Please close the underside of a robot's cast base, so that conducting dust stays out of the cable box. The casting has a ledge 12 mm above its mounting face, inside a recess. Seen from the swing axis, the recess is round at the front, 239 mm in radius, then runs back between sides 203 mm from the centre line to the rear face at 468 mm.

The ledge has thirteen M6 threads: five at 45° steps round the front half of a 436 mm circle, six at 150, 300 and 456 mm back and 183 mm to each side, and two at 456 mm back and 61 mm to each side. Screw heads are 6 mm high. Nothing may stand below the mounting face, as bases are set down on flat benches. There is no load beyond a resting cable. 400 a year.

There are 12 mm between ledge and bench, and the screw heads take 6. A 3 mm sheet leaves 3 mm to spare, so I need no sunk heads and no pressed recesses. Flat S235, laser cut and painted, is the cheapest thing that does the job.

The outline follows the recess with 9 mm of room, at 230 mm radius in front and 194 mm either side, and 6.6 mm at the two corners where the round meets the sides. That gap takes up the casting's scatter and any paint. At the rear it stops 1 mm short of the machined face, so it cannot foul what is bolted there.

Hole centres lie 11 to 13 mm from the edge, and neighbouring screws are about 170 mm apart at most. At that spacing a 3 mm sheet lies flat enough for liquid gasket to seal the ledge. The holes are 6.6 mm, for ordinary M6 clearance.

The model, in OpenSCAD:

```openscad
// Bottom cover. z = 0 is its underside, 9 mm above the base's mounting face; x runs back from the swing axis.

$fn = 360;

eps = 0.01;
CLEAR_M6 = 6.6;  // ISO 273, medium
BOX_END = 468;

// a cover closes the cable box from below
BOTTOM_R = 230;
BOTTOM_HALF = 194;
// corners: x, y, fillet radius
BOTTOM = both_sides([
    [-BOTTOM_R, BOTTOM_R, BOTTOM_R - 2],
    [50, BOTTOM_R, BOTTOM_R - 2],
    [129, BOTTOM_HALF, 60],
    [BOX_END - 1, BOTTOM_HALF, 8]
]);
BOTTOM_HOLES = concat(
    [for (angle = [90:45:270]) polar(436 / 2, angle)],
    grid([150, 300, 456], [-183, 183]),
    grid([456], [-61, 61])
);
COVER_T = 3;

function polar(r, angle, centre = [0, 0]) = centre + r * [cos(angle), sin(angle)];

function grid(us, vs) = [for (u = us, v = vs) [u, v]];

function both_sides(half) = concat(
    half,
    [for (i = [len(half) - 1:-1:0]) [half[i][0], -half[i][1], half[i][2]]]
);

function xy(corner) = [corner[0], corner[1]];
function unit(v) = v / norm(v);

// Arc of radius r that rounds corner p between its neighbours a and b.
function fillet(a, p, b, r) =
    let (
        u = unit(a - p),
        v = unit(b - p),
        half = acos(u * v) / 2,
        centre = p + unit(u + v) * r / sin(half),
        start = p + u * r / tan(half) - centre,
        from = atan2(start[1], start[0]),
        turn = sign(cross(-u, v)) * (180 - 2 * half),
        n = ceil($fn * abs(turn) / 360)
    )
    [for (i = [0:n]) polar(r, from + turn * i / n, centre)];

module figure(corners) {
    n = len(corners);
    polygon([
        for (i = [0:n - 1])
            each fillet(
                xy(corners[(i + n - 1) % n]),
                xy(corners[i]),
                xy(corners[(i + 1) % n]),
                corners[i][2]
            )
    ]);
}

difference() {
    linear_extrude(COVER_T)
        figure(BOTTOM);
    for (p = BOTTOM_HOLES)
        translate([p[0], p[1], -eps])
            cylinder(d = CLEAR_M6, h = COVER_T + 2 * eps);
}
```
